The fork reaches out of a machine, takes hold of a neighbour's upright gate bolt and draws it sideways. 30 a year, indoors, many cycles a day.

It fixes to the end face of a small slide table, on two M4 threads 16 mm apart and 7.5 mm deep. Take the middle of these as datum. At full reach the bolt's centre is 34 mm ahead of the face. The bolt is steel, 20 mm in diameter, and exposed from 22 mm below the datum to 28 mm above. It may stand up to 12 mm off centre when the fork arrives.

A separate head, 28 mm deep and 70 mm wide, sits on top. Its two M4 screws come down 12 mm ahead of the table's face and 26 mm either side of centre.

The sideways force is 120 N if the bolt jams.

Steel rubs on steel here every cycle, so I choose C45, milled from a block and zinc plated. Strength is no issue: 120 N acts 16 mm from the slot's floor on a prong 15 mm thick and 40 mm high, about 1.3 MPa.

The slot is 40 mm wide and 26 mm deep. All mouth corners have 5 mm chamfers, so the opening is 50 mm and takes a bolt up to 15 mm off centre. The block is 44 mm long, so the prongs end level with the bolt's front.

The table's screws go in through the slot's floor, 18 mm thick. Their heads span 23 mm, and the slot's 8 mm corner radii leave 24 mm flat. The heads stand 4 mm high, 2 mm short of the bolt.

The top is 31 mm above the screws, so the head passes 3 mm over the bolt. Two blind M4 threads take its screws.

The model, in OpenSCAD:

```openscad
// Latch fork. The origin lies on the table's face, 9 mm below the datum between the screws; the fork reaches toward -x, and z is up.

$fn = 96;
eps = 0.01;

BOTH = [-1, 1];
M = 4;
PITCH = 0.7;
CLEARANCE = 4.5;
DRILL_POINT = 140;

FORK_L = 44;
FORK_W = 70;
FORK_H = 40;
FORK_LOW = 9;
FORK_SLOT = 40;
FORK_BACK = 18;
FORK_R = 8;
FORK_LEAD = 5;
FORK_SCREW_Y = 8;
HEAD_SCREWS = [for (j = BOTH) [-12, j * 26]];
HEAD_DEPTH = 11;


// A blind tapped hole, down from z = 0.
module tapped(m, depth, pitch) {
    core = depth + 3 * pitch;
    r = (m - pitch) / 2;
    rotate_extrude()
        polygon([
            [0, eps],
            [m / 2, eps],
            [m / 2, -depth],
            [r, -depth],
            [r, -core],
            [0, -core - r / tan(DRILL_POINT / 2)]
        ]);
}

module blank() {
    polygon([
        [0, -FORK_W / 2],
        [0, FORK_W / 2],
        [-FORK_L + FORK_LEAD, FORK_W / 2],
        [-FORK_L, FORK_W / 2 - FORK_LEAD],
        [-FORK_L, -FORK_W / 2 + FORK_LEAD],
        [-FORK_L + FORK_LEAD, -FORK_W / 2]
    ]);
}

module slot() {
    translate([-FORK_L, 0])
        offset(r = FORK_R)
            offset(delta = -FORK_R)
                square([2 * (FORK_L - FORK_BACK), FORK_SLOT], center = true);

    // The lead-in at the mouth
    mouth = FORK_SLOT / 2 + FORK_LEAD + eps;
    polygon([
        [-FORK_L - eps, -mouth],
        [-FORK_L + FORK_LEAD, -FORK_SLOT / 2],
        [-FORK_L + FORK_LEAD, FORK_SLOT / 2],
        [-FORK_L - eps, mouth]
    ]);
}

difference() {
    linear_extrude(FORK_H)
        difference() {
            blank();
            slot();
        }

    for (j = BOTH)
        translate([-FORK_BACK - eps, j * FORK_SCREW_Y, FORK_LOW])
            rotate([0, 90, 0])
                cylinder(d = CLEARANCE, h = FORK_BACK + 2 * eps);

    for (p = HEAD_SCREWS)
        translate([p.x, p.y, FORK_H])
            tapped(M, HEAD_DEPTH, PITCH);
}
```
